A pair of these joins a knife carriage to the slide tube that pushes it. Take the 25 mm cylinder pin as datum, with forward toward the tree. The tube is 69.85 mm wide, reaches 47.6 mm forward and back, and ends 74 mm above the pin; one part lies on each side. The carriage's top plate has its upper face 12.1 mm above the pin and its rear edge 76 mm forward. A welded cap, 4.76 mm thick and 92 mm wide, joins the pair along the top, level to 135 mm forward and then falling at 12 degrees. The fixed knife's back starts 229 mm forward, and the guide beam's mouth comes up to 38 mm below the pin. A stall pushes the pair with 22.6 kN, up to 442 mm forward or up to 110 mm off centre. 300 a year.

The force has to step forward from the tube, over the beam's mouth, onto the carriage. A flat plate on edge does this with the most depth where it bends. I laser-cut it from S355 as an L. The rear lies against the tube and reaches down to 34 mm below the pin, 4 mm clear of the beam. The front rests on the carriage's plate and ends 228 mm forward, just behind the knife.

Where the L steps up, only 62 mm of height remains. There the pair carries 22.6 kN x 366 mm = 8.3 kN m. Two plates of 15.88 mm alone would see about 407 MPa and yield, but with the cap as their upper flange it is about 300 MPa; at 12.7 mm they would reach yield even so. An off-centre stall adds twist, which the cap shares; this needs a test.

The pin hole is reamed through both cheeks after welding.

CAD program (build123d, mm):

```python
"""Cheek, drawn from the side: the sketch's x is the machine's y, which runs backward, so forward is minus; the sketch's y is the machine's z, which runs up. The pin's axis lies at (0, 1038)."""

import math
from build123d import *

T13 = 12.7
T16 = 15.88
FIT_UP = 0.2  # gap between pieces that are welded
PIN_D = 25
TUBE_TOP = 1112
STROKE_EYE_Z = 1038
CARRIAGE_Z, KNIFE_GAP = 800, 106
KNIFE_STEP = KNIFE_GAP + T13
CARRIAGE_TOP_Z = CARRIAGE_Z + 2 * KNIFE_STEP
CARRIAGE_TOP = CARRIAGE_TOP_Z + T13
CARRIAGE_REAR = -76
CHEEK_REAR = 60
CHEEK_FRONT = -228
CHEEK_Z = 1004
CAP_KNEE = -135
CAP_FALL = 12
CAP_BEND = 20


def outline(corners):
    """A polygon; a third number rounds that corner."""
    with BuildSketch() as sketch:
        Polygon(*[c[:2] for c in corners], align=None)
        for x, y, radius in (c for c in corners if len(c) > 2):
            fillet(sketch.vertices().sort_by_distance((x, y, 0))[0], radius)
    return sketch.sketch


def holes(diameter, *places):
    with Locations(*places):
        Hole(diameter / 2)


def under_cap(y):
    return TUBE_TOP + (y - CAP_KNEE) * math.tan(math.radians(CAP_FALL))


with BuildPart() as piece:
    extrude(outline([(CARRIAGE_REAR + FIT_UP, CHEEK_Z), (CHEEK_REAR, CHEEK_Z, 8), (CHEEK_REAR, TUBE_TOP), (CAP_KNEE, TUBE_TOP, CAP_BEND), (CHEEK_FRONT, under_cap(CHEEK_FRONT)),
                     (CHEEK_FRONT, CARRIAGE_TOP), (CARRIAGE_REAR + FIT_UP, CARRIAGE_TOP)]), T16)
    holes(PIN_D, (0, STROKE_EYE_Z))

result = piece.part
```
